The status lamp of a toy's controller sits on a circuit board inside the shell. Its light must show on the outside of the end wall.

- Datum: the wall's outer face at its foot, on the centre line of a 3.0 mm hole; distances run inward.
- The wall leans: at the hole its faces are about 0.1 and 1.6 mm in.
- The board's top face lies 2.0 mm below the centre line. Its edge is cut back in an arc of 8 mm radius, to 3.2 mm in.
- The part goes in from inside before the board is there. After that it must not come out either way, even if a child pushes or picks at it.
- Nothing sharp may stand out of the wall.
- No glue. Indoor use; 20,000 a year.

The pipe must carry light and be held both ways without glue. A small turned shape does that, moulded in clear polycarbonate, which stands being pressed into a hole.

The stem is 3.06 mm across, a light press in the 3.0 mm hole, so it stays put while the shell is turned over for closing. It stands 0.6 mm out of the wall, with a chamfered edge.

A flange 5.6 mm across and 1 mm thick sits behind the wall and stops the pipe from being pulled out. It reaches 2.8 mm below the centre line, lower than the board's top, so the board's edge stops it from being pushed in. The flange ends 2.65 mm in, which leaves 0.3 to 0.55 mm to that curved edge.

Behind the flange the stem goes on to 3.7 mm. It passes above the board and brings its end face closer to the lamp.

CAD program (CadQuery, mm):

```python
"""Light pipe. Its flange is captive between the wall and the board's edge."""

import cadquery as cq

WALL = 1.5
LEAD_IN = 0.5
PIPE_D = 3.0
PIPE_SEAT = WALL + 0.15

r, back = PIPE_D / 2 + 0.03, PIPE_SEAT + 1.0

# A profile of (radius, z), revolved about z.
pipe = (
    cq.Workplane("XZ")
    .polyline([(0, -0.5), (r - LEAD_IN, -0.5), (r, 0), (r, PIPE_SEAT), (2.8, PIPE_SEAT), (2.8, back), (r, back), (r - 0.1, 3.7), (0, 3.7)])
    .close()
    .revolve(360, (0, 0), (0, 1))
)

result = pipe
```
